- Carries the battery of an indoor service robot and lets it be taken out downward.
- Datum: underside of the chassis plate, at the centre of its 152 × 198 mm battery opening (x × y).
- The battery is 150 × 150 × 82 mm, weighs 3.5 kg and stands in the opening, level with the datum.
- The chassis plate has M5 threads at x ±86, y ±60 mm.
- A strap over the battery ends in two feet with M4 nuts at x ±20, y ±88 mm.
- Nothing, screw heads included, may hang more than 5 mm below the datum.
- Room: 210 × 230 mm.
- Floor strips jolt it at up to 3 g.
- One per robot, 400 a year.

Ground clearance decides this piece. An M5 button head is 2.75 mm high, so only 2.25 mm is left for the tray. A flat 1.9 mm sheet fits; 3 mm would not.

It is stiff enough without folded edges. At 3 g the battery weighs about 103 N. It covers 150 of the 172 mm between the screw rows, so it bends the sheet with 103 × (172 / 4 − 150 / 8) = 2,500 N mm, or 20 MPa on its 210 mm width.

The outline is 190 × 210 mm with 8 mm corners, so it laps the opening all round and closes it from below. Four 5.5 mm holes take the chassis screws. Four 4.5 mm holes take the strap screws, which also go in from below, so battery, strap and tray come out as one unit.

One laser cut in DC01 makes it, with no bends and no tool, and zinc plating protects it close to wet-mopped floors.

The part in FreeCAD (millimetres):

```python
"""Battery tray, drawn from its underside: its top face, at z = 1.9, lies on the datum."""

import FreeCAD as App
import Part
from FreeCAD import Vector

SHEET = 1.9
CLEAR = {3: 3.4, 3.5: 3.9, 4: 4.5, 5: 5.5, 6: 6.6, 8: 9}
BATTERY_TRAY = (190, 210, 8)
BAY_SCREWS = [(x, y) for x in (-86, 86) for y in (-60, 60)]
STRAP_SCREWS = [(x, y) for x in (-20, 20) for y in (-88, 88)]


def bore(shape, d, z0, z1, spots):
    return shape.cut([Part.makeCylinder(d / 2, z1 - z0, Vector(x, y, z0)) for x, y in spots])


def rounded(size, thickness):
    """Rectangular plate (width, height, corner radius) on the XY plane."""
    width, height, radius = size
    plate = Part.makeBox(width, height, thickness, Vector(-width / 2, -height / 2, 0))
    corners = [e for e in plate.Edges if e.BoundBox.ZLength > thickness / 2]
    return plate.makeFillet(radius, corners)


def make_battery_tray():
    tray = rounded(BATTERY_TRAY, SHEET)
    tray = bore(tray, CLEAR[4], 0, SHEET, STRAP_SCREWS)
    tray = bore(tray, CLEAR[5], 0, SHEET, BAY_SCREWS)
    return tray


result = make_battery_tray()
Part.show(result)
```
